- Drives, or is driven by, an open plastic chain on a toy car. Two equal sprockets share each chain, on shafts 85 mm apart.
- Chain: 29 links at 8.15 mm pitch, 237.8 mm round when pulled taut. Its cross bars are 2.8 mm thick, with 6 mm between the side plates.
- The chain's middle runs 38 mm from the car's centre.
- Shaft: steel hexagon, 2.6 mm across flats. It slides on by hand.
- Along the shaft it is trapped between a bearing's rim at 28.8 mm and a wheel's hub at 44 mm, with 0.3 mm of float.
- Chain pull: 9 N with the motor stalled, up to 55 N when the car is pushed.
- Links may arrive off centre; there is no guide.
- 400,000 a year.

The loop fixes the number of teeth. Two runs of 85 mm and eight pitches make 235 mm, which leaves about 2.5 mm of slack. Nine teeth would need 243 mm, and the chain would not close; seven would leave it more than 10 mm loose.

Each tooth is a round post, 4.3 mm in diameter and 5.4 mm wide, so it has 0.3 mm on each side between the plates. An edge radius of 0.8 mm on teeth and rim leads in a link that comes off centre.

I mould it in ABS. Cored teeth, a 1.5 mm rim and a 2 mm web keep the walls even. The hub is 14.9 mm long and works as the spacer between bearing and wheel. Its hexagon grips over the middle 10 mm and is relieved toward both ends.

CAD program (CadQuery, mm):

```python
"""Sprocket. A seat for a link's bar lies on +x. z runs outward along the shaft from the chain's middle, 38 mm from the car's centre."""

import math
import cadquery as cq

ROUND_DRAFT = 1
LEAD_IN = 0.3
CHAIN_X = 38
END_FLOAT = 0.3
HEX_AF = 2.6  # drawn hexagon bar, 3 over its corners
HEX_BORE = HEX_AF + 0.05  # the sprocket slides on, and lies trapped between its neighbours
SPACER_BORE = 3.2
EYELET_RIM_T = 0.3
FRAME_X = 28.5
WHEEL_HUB_D, HUB_END_X = 6, 44
PITCH = 8.15
TEETH = 8
TOOTH_W, TOOTH_D, TOOTH_CORE_D, SPROCKET_RIM, SPROCKET_WEB, SPROCKET_GRIP = 5.4, 4.3, 1.8, 1.5, 2, 10
TOOTH_EDGE = 0.8  # the rounded sides of teeth and rim lead in a link that comes off centre
LINK_BAR_D = 2.8
PITCH_R = PITCH / 2 / math.sin(math.pi / TEETH)
HUB_START_X = FRAME_X + EYELET_RIM_T + END_FLOAT


def boss(diameter, z0, z1, x=0, y=0):
    """A round post that narrows from z0 to z1."""
    height = abs(z1 - z0)
    end_r = diameter / 2 - height * math.tan(math.radians(ROUND_DRAFT))
    return cq.Solid.makeCone(
        diameter / 2, end_r, height, cq.Vector(x, y, z0), cq.Vector(0, 0, math.copysign(1, z1 - z0))
    )


def bore(diameter, z0, z1, lead_ins=(), hexagon=False):
    """The room of a round or hexagonal hole along z, with a lead-in at the ends named."""
    room = cq.Workplane("XY", origin=(0, 0, z0))
    room = room.polygon(6, diameter / math.cos(math.pi / 6)) if hexagon else room.circle(diameter / 2)
    room = room.extrude(z1 - z0)
    mouth = diameter / 2 + LEAD_IN + 0.15 * hexagon
    depth = mouth - diameter / 2 + 0.05
    for z in lead_ins:
        inward = cq.Vector(0, 0, 1 if z == min(z0, z1) else -1)
        room = room.union(cq.Workplane(obj=cq.Solid.makeCone(mouth, mouth - depth, depth, cq.Vector(0, 0, z), inward)))
    return room


root, tooth_r = PITCH_R - LINK_BAR_D / 2 - 0.05, PITCH_R * math.cos(math.pi / TEETH)
inner, outer = HUB_START_X - CHAIN_X, HUB_END_X - CHAIN_X

tooth = cq.Workplane("XY").cylinder(TOOTH_W, TOOTH_D / 2).edges("%CIRCLE").fillet(TOOTH_EDGE).val()
places = cq.Workplane("XY").polarArray(tooth_r, 180 / TEETH, 360, TEETH)
teeth = places.eachpoint(lambda loc: tooth.moved(loc))
cores = places.cylinder(TOOTH_W, TOOTH_CORE_D / 2)

part = (
    cq.Workplane("XY")
    .cylinder(TOOTH_W, root)
    .edges("%CIRCLE")
    .fillet(TOOTH_EDGE)
    .union(teeth)
    .cut(cores)
    .cut(cq.Workplane("XY").cylinder(TOOTH_W, root - SPROCKET_RIM))
    .union(cq.Workplane("XY").cylinder(SPROCKET_WEB, root - SPROCKET_RIM + 0.3))
)
for end in (inner, outer):
    part = part.union(cq.Workplane(obj=boss(WHEEL_HUB_D, 0, end)))
for end in (inner, outer):  # the hub is hexagonal in the middle and relieved toward its ends
    part = part.cut(cq.Workplane(obj=boss(SPACER_BORE + LEAD_IN, end, math.copysign(SPROCKET_GRIP / 2, end))))
part = part.cut(
    bore(HEX_BORE, -SPROCKET_GRIP / 2, SPROCKET_GRIP / 2, (-SPROCKET_GRIP / 2, SPROCKET_GRIP / 2), hexagon=True)
)

result = part
```
